- The hinge on which a truck's steering tiller pitches up and down by 70 degrees.
- Datum: the middle of the joint, measured along the hinge axis.
- Two arm cheeks, 6 thick, have 16 bores and outer faces at ±31. This part must turn with them.
- Two bronze bushes, bore 16, lie between the cheeks at 12.7 to 24.7 each side, in a fixed yoke.
- It is fitted from one side through a 25 hole in a cover. On the far side a 22 washer and an M6 × 12 screw are put on through a like hole.
- Load: 300 N pushed sideways on the grips, 720 above the axis.
- Fitters remove it with hand tools.
- 150 a year.

The pin is turned from C45 bar and blackened. Its shank is 15.96, which runs freely in the bushes and slides through the cheeks by hand.

A 22 head, 3 thick, passes the cover's 25 hole. The shank is 61.8 long, 0.2 less than the distance over the cheeks. The washer therefore meets the cheek first. A few hundred newtons bend the cheeks in by that 0.2; then the washer sits on the pin's end, and the cheeks keep 0.4 of their 0.6 of play over the bushes. Head and washer grip the cheeks only lightly, but together with the dry bores they hold the pin better than the oiled bronze drags it, so wear stays in the bushes. The far end has an M6 thread, 12 deep, and a 1 mm chamfer that finds the bores.

The side push makes 216 N·m, which the cheeks pass on as about 3.9 kN each. Cheek and bush are 9.3 mm apart at their middles, so the shank bends with 36 N·m, or 90 MPa. C45 bears that easily.

The head has a slot right across, 2 wide and 2 deep, by which the pin is held while its screw is turned. With a smooth round head it would spin with the screw: the head lies behind the cover's 25 hole, where pliers can't grip it, and the cheeks' light grip gives way at about 1 N·m, while an M6 screw is tightened with some 8 N·m. That is much for a wrist too, so the slot takes a 1.6 × 10 screwdriver with a hexagon on its shank, and a spanner on the hexagon holds it.

The model, in build123d:

```python
"""Pivot pin. z = 0 is the underside of its head, 31 from the joint's middle; +z points out through the head."""

from build123d import *

FORE, AFT, FAR, NEAR, UP, DOWN = (Vector(v) for v in ((1, 0, 0), (-1, 0, 0), (0, 1, 0), (0, -1, 0), (0, 0, 1), (0, 0, -1)))
PIVOT_D = 16
ARM_CHEEK_T = 6
ARM_SECTION = (40, 50)
PITCH = {3: 0.5, 4: 0.7, 5: 0.8, 6: 1, 8: 1.25, 10: 1.5, 12: 1.75, 16: 2, 20: 2.5}


def facing(point, way):
    """A place whose z points along way; its x runs along the truck, or across it if way does."""
    way = Vector(way).normalized()
    lead = FAR if abs(way.X) > 0.7 else FORE
    return Plane(point, x_dir=lead - way * lead.dot(way), z_dir=way).location


def outline(plane, points):
    """A closed sketch through (u, v), or (u, v, radius) at a round corner."""
    with BuildSketch(plane) as sketch:
        Polygon(*[p[:2] for p in points], align=None)
        for p in points:
            if len(p) > 2 and p[2]:
                fillet(sketch.vertices().sort_by_distance((p[0], p[1], 0))[0], p[2])
    return sketch.sketch


def bosses(d, places, way, length, mode=Mode.ADD):
    with Locations(*[facing(p, way) for p in places]):
        Cylinder(d / 2, length, align=(Align.CENTER, Align.CENTER, Align.MIN), mode=mode)


def holes(d, places, way, depth):
    bosses(d, places, way, depth, Mode.SUBTRACT)


def tapped(d, places, way, depth):
    """Blind threads, with the core drilled three pitches deeper."""
    holes(d, places, way, depth)
    holes(d - PITCH[d], places, way, depth + 3 * PITCH[d])


def turned(profile, place=Location(), mode=Mode.ADD):
    """A profile of (r, z), revolved about the z of place."""
    plane = Plane(place)
    revolve(outline(Plane(plane.origin, x_dir=plane.x_dir, z_dir=-plane.y_dir), profile), Axis(plane.origin, plane.z_dir), mode=mode)


def headed_pin(d, length, head, thick):
    return [(0, thick), (head / 2 - 0.5, thick), (head / 2, thick - 0.5), (head / 2, 0), (d / 2, 0), (d / 2, 1 - length), (d / 2 - 1, -length), (0, -length)]


ARM_HALF = ARM_SECTION[1] / 2 + ARM_CHEEK_T
PIVOT_PIN_PROFILE = headed_pin(PIVOT_D - 0.04, 2 * ARM_HALF - 0.2, 22, 3)
SLOT_W, SLOT_DEPTH = 2, 2  # a 1.6 x 10 screwdriver holds the pin while its screw is turned

with BuildPart() as p:
    turned(PIVOT_PIN_PROFILE)
    tapped(6, [(0, 0, PIVOT_PIN_PROFILE[-1][1])], UP, 12)
    with Locations((0, 0, PIVOT_PIN_PROFILE[0][1])):
        Box(2 * PIVOT_D, SLOT_W, 2 * SLOT_DEPTH, mode=Mode.SUBTRACT)  # right across the head; its upper half is in the air

result = p.part
```
